- Clamps a cup sink to a laboratory worktop from below, and squeezes the gasket under the sink's rim.
- Datum: the sink's axis and the worktop's underside, depths downward.
- Sink: male thread 108 x 2, from 6.7 above the underside, inside the worktop's hole, down to 21. Below that the bowl is slimmer, so the nut comes up over it.
- Worktop: 110 hole; the nut bears on the face round it.
- Behind the sink a steel ledge with a 15 deep lip stands 70.8 from the axis. The nut must turn inside that.
- Tightened by hand, in a cabinet, with no room for a large spanner.
- Drips of water, bleach, ethanol and dilute waste; 5 to 50 °C.
- Yearly need: 600.

The nut has to be turned by hand in a tight corner and survive drips. It is moulded in PP, with its thread formed in the mould.

- **Flange:** 130 mm across and 3 mm thick. It bears on a ring 10 mm wide round the 110 mm hole, and passes the ledge behind with 70.8 - 65 = 5.8 mm to spare.
- **Body:** 15 mm high, which gives 7.5 turns of the 2 mm thread. It ends 6 mm before the sink's thread does, so all of them engage. Above, the sink's thread runs on 6.7 mm into the worktop's hole, so the nut can't run out of thread before it clamps.
- **Grip:** six upright ribs, 3 mm thick and 11 mm high, let fingers push it round without a tool. They reach a radius of 64 mm, inside the flange, so they take no extra room.
- **Moulding:** the wall outside the thread is 3.4 to 3.7 mm, close to the flange and ribs, so thickness stays even. Body and ribs taper away from the flange for release.

The part in build123d (millimetres):

```python
"""Sink nut, drawn upside down: z = 0 is the face against the worktop's underside, and z is the depth below it."""

from build123d import *

SINK_NECK = 108


def turned(*outline):
    """A round piece from its half section of (radius, z)."""
    with BuildPart() as piece:
        with BuildSketch(Plane.XZ):
            Polygon(*outline, align=None)
        revolve(axis=Axis.Z)
    return piece.part


NUT_H = 15

r = SINK_NECK / 2
with BuildPart() as nut:
    add(turned((r, 0), (r + 11, 0), (r + 11, 2.2), (r + 10.5, 3), (r + 3.7, 3), (r + 3.4, NUT_H), (r, NUT_H)))
    with BuildSketch(Plane.XY.offset(3)), PolarLocations(r + 6, 6):
        Rectangle(8, 3)
    extrude(amount=11, taper=1)

result = nut.part
```
